A camera head's 6 mm wiring loom rises through a fixed, hollow spindle and twists there by 170° each way as the arm pans. Something that turns with the arm must hold it exactly on the pan axis just inside the spindle's mouth, at a height of about 104 mm, and lead it out to a clip, so that the bend above never moves. The spindle's bore is 18 mm, and it and its nut, 38 mm across, end at a height of 112. The only fixing is an aluminium ear that turns with the arm: x 26 to 54, y 20 to 28 from the pan axis, its top at 113 and the two long edges there rounded to 1.2 mm, with an M3 thread at x 50.5, y 24. The clip shares that screw and holds the loom at y 14.5. At rest the loom may bend to a radius of 10 mm; it pulls with a few newtons. Yearly need: 2,000.

The pull is small, so 1 mm galvanised sheet is stiff enough and needs no finish. The blank is laser-cut and its tongue, lip and tab are then formed over mandrels.

The guide lies on top of the ear, 1 mm above the fixed spindle and nut. A strip 7 to 8 mm wide swings from the ear to the pan axis, where a tongue 6 mm wide bends down into the bore to a height of 100. Its face is 3 mm off the axis, so a 6 mm loom tied against it is centred. The bend is 7 mm in radius outside, and the loom's middle turns at no less than 10. A waist 4 mm wide, from 103 up, keeps a 2.5 mm tie from sliding.

One screw alone would let the guide swing and carry the loom off the axis. So a lip bears on the ear's outer face, and a tab stands 0.2 mm off its inner face. Together they straddle the ear and stop it from turning either way.

The model, in FreeCAD:

```python
"""Loom guide. Reaches from the ear into the spindle's bore, and holds the loom on the axis. A lip and a tab straddle the ear, so it turns neither way on its screw"""

import FreeCAD as App
import Part
from FreeCAD import Vector

WORM_BEARING_W = 6
CARRIER_X = (26, 54)
CARRIER_Z = (80, 113)
CARRIER_GAP = 20
CARRIER_LIP = 2
CARRIER_FACE = CARRIER_GAP + WORM_BEARING_W
SHEET_T = 1
BEND_R = 1
LOOM_D = 6
CLIP_SCREW = (50.5, 24)
CLIP_REACH = 9.5
GUIDE_BEND, GUIDE_W, GUIDE_TIP, GUIDE_WAIST, GUIDE_LIP = 6, 6, 100, 4, 7
GUIDE_KNEES, GUIDE_END = (18, 38), 55  # along x: it swings over to the ear
GUIDE_TAB_W, GUIDE_TAB, GUIDE_PLAY = 5, 4, 0.2  # the tab on the ear's inner face: width, depth and play
LOOM_TIE_Z = 103
LOOM_TIE_W = 2.5
CLEAR = {2.2: 2.6, 3: 3.4, 4: 4.5}  # clearance holes

XZ = App.Rotation(Vector(1, 0, 0), 90)  # normal -y
YZ = App.Rotation(Vector(1, 1, 1), 120)  # normal +x


def span(x, y, z):
    """A block between limits."""
    return Part.makeBox(max(x) - min(x), max(y) - min(y), max(z) - min(z), Vector(min(x), min(y), min(z)))


def folded(plane, corners, start, end, radius=BEND_R):
    """A strip of sheet with one square bend, from the three corners of its middle line."""
    a, knee, b = [Vector(x, y, start) for x, y in corners]
    u, v = [(tip - knee).normalize() for tip in (a, b)]
    half_t, outer = SHEET_T / 2, radius + SHEET_T
    centre = knee + (u + v) * (radius + half_t)
    diagonal = (u + v).normalize()
    section = Part.Wire([
        Part.LineSegment(a - v * half_t, centre - v * outer).toShape(),
        Part.Arc(centre - v * outer, centre - diagonal * outer, centre - u * outer).toShape(),
        Part.LineSegment(centre - u * outer, b - u * half_t).toShape(),
        Part.LineSegment(b - u * half_t, b + u * half_t).toShape(),
        Part.LineSegment(b + u * half_t, centre - u * radius).toShape(),
        Part.Arc(centre - u * radius, centre - diagonal * radius, centre - v * radius).toShape(),
        Part.LineSegment(centre - v * radius, a + v * half_t).toShape(),
        Part.LineSegment(a + v * half_t, a - v * half_t).toShape(),
    ])
    strip = Part.Face(section).extrude(Vector(0, 0, end - start))
    return strip.transformed(App.Placement(Vector(0, 0, 0), plane).toMatrix())


GUIDE_Z, LOOM_Y = CARRIER_Z[1], CLIP_SCREW[1] - CLIP_REACH
GUIDE_ROOT = LOOM_D / 2 + SHEET_T + GUIDE_BEND  # where the tongue starts to bend

(near, far), half, middle, tongue = GUIDE_KNEES, GUIDE_W / 2, GUIDE_Z + SHEET_T / 2, (LOOM_D + SHEET_T) / 2
lip = CARRIER_FACE + CARRIER_LIP + SHEET_T / 2
tab = CARRIER_GAP - GUIDE_PLAY - SHEET_T / 2
edge, inner = lip - SHEET_T / 2 - BEND_R, tab + SHEET_T / 2 + BEND_R

outline = [(GUIDE_ROOT, -half), (near + 2, -half), (far + 2, LOOM_Y - half - 1), (GUIDE_END, LOOM_Y - half - 1), (GUIDE_END, edge), (CARRIER_X[0], edge), (CARRIER_X[0], inner),
           (far - 2, inner), (far - 2, LOOM_Y + half), (near - 2, half), (GUIDE_ROOT, half)]
profile = Part.makePolygon([Vector(x, y, GUIDE_Z) for x, y in outline + outline[:1]])
guide = Part.Face(profile).extrude(Vector(0, 0, SHEET_T))
guide = guide.cut(Part.makeCylinder(CLEAR[3] / 2, SHEET_T + 2, Vector(*CLIP_SCREW, GUIDE_Z - 1)))
guide = guide.fuse([
    folded(XZ, [(tongue, GUIDE_TIP), (tongue, middle), (GUIDE_ROOT + 1, middle)], -half, half, GUIDE_BEND),
    folded(YZ, [(edge - 0.5, middle), (lip, middle), (lip, GUIDE_Z - GUIDE_LIP)], far - 2, CLIP_SCREW[0] - 5),
    folded(YZ, [(inner + 0.5, middle), (tab, middle), (tab, GUIDE_Z - GUIDE_TAB)], CARRIER_X[0], CARRIER_X[0] + GUIDE_TAB_W),
]).removeSplitter()
for side in (1, -1):  # a waist for the tie
    guide = guide.cut(span((0, GUIDE_ROOT), (side * GUIDE_WAIST / 2, side * GUIDE_W), (LOOM_TIE_Z - 0.1, LOOM_TIE_Z + LOOM_TIE_W + 0.1)))

result = guide
Part.show(result)
```
